- Holds a cable plug in the tail of a pipe crawler; crews undo it in the field with a spanner.
- Datum: the end face of the stainless tail link, on the plug's axis; "in" is into the link.
- Link: M30 × 1.5 thread, 7 mm of full depth; outside 34 mm.
- Plug: its flange, 27.6 mm across, rests on a shoulder in the link, and the flange's rear face lies 7 mm in. Behind it the plug's body is 20 mm across and runs out through this part. A bead on the body, 21.2 mm across, lies 52 to 54 mm out and holds the boot; this part is slid on over it from the rear, before the boot.
- A rubber boot begins 38 mm out.
- Load: the cable pulls the plug outward with up to 2,000 N.
- Wet, gritty, often opened.
- Yearly need: 300.

A thread that is opened often and meets stainless steel should not be stainless too, as that pair galls. I turn the sleeve from brass C360 and plate it with nickel.

- **Clamping:** the front end presses on the plug's flange 7 mm inside the link. The collar behind the thread stops 2 mm short of the link's end face, so tightening always clamps the flange.
- **Load:** the end face meets the flange between 21.4 and 27.6 mm, which is 239 mm². The pull gives 2,000 / 239 = 8.4 MPa.
- **Bore:** 21.4 mm, so the sleeve passes the plug's 21.2 mm bead with 0.1 mm all round, and then has 0.7 mm all round the 20 mm body. The bore must not come out under 21.4 mm, plating included.
- **Grip:** the 33 mm body has two flats for a 30 mm spanner.
- **Rear:** it tapers to 26 mm and ends 0.5 mm before the boot, so the boot isn't squeezed.

CAD program (FreeCAD, mm):

```python
"""Plug sleeve. Its axis is x, which points out of the link; the link's end face lies at x = TAIL_LEN."""

import FreeCAD as App
import Part
from FreeCAD import Vector

BOTH = (-1, 1)
TAIL_LEN = 62
SLEEVE_THREAD = 30
BOOT_FROM = 100


def turned(*points):
    """A body of revolution about x through (radius, place along the axis)."""
    corners = [Vector(x, radius, 0) for radius, x in points]
    half = Part.Face(Part.makePolygon(corners + corners[:1]))
    return half.revolve(Vector(0, 0, 0), Vector(1, 0, 0), 360)


start, r = TAIL_LEN - 7, SLEEVE_THREAD / 2
part = turned((10.7, start), (r - 1, start), (r, start + 1), (r, TAIL_LEN - 1), (r - 1.2, TAIL_LEN - 1),
              (r - 1.2, TAIL_LEN + 2), (16, TAIL_LEN + 2), (16.5, TAIL_LEN + 2.5),
              (16.5, BOOT_FROM - 10), (13, BOOT_FROM - 6.5), (13, BOOT_FROM - 0.5), (10.7, BOOT_FROM - 0.5))
for s in BOTH:  # for a spanner of 30
    part = part.cut(Part.makeBox(26, 2, 20, Vector(BOOT_FROM - 26, min(s * 15, s * 17), -10)))

result = part.removeSplitter()
Part.show(result)
```
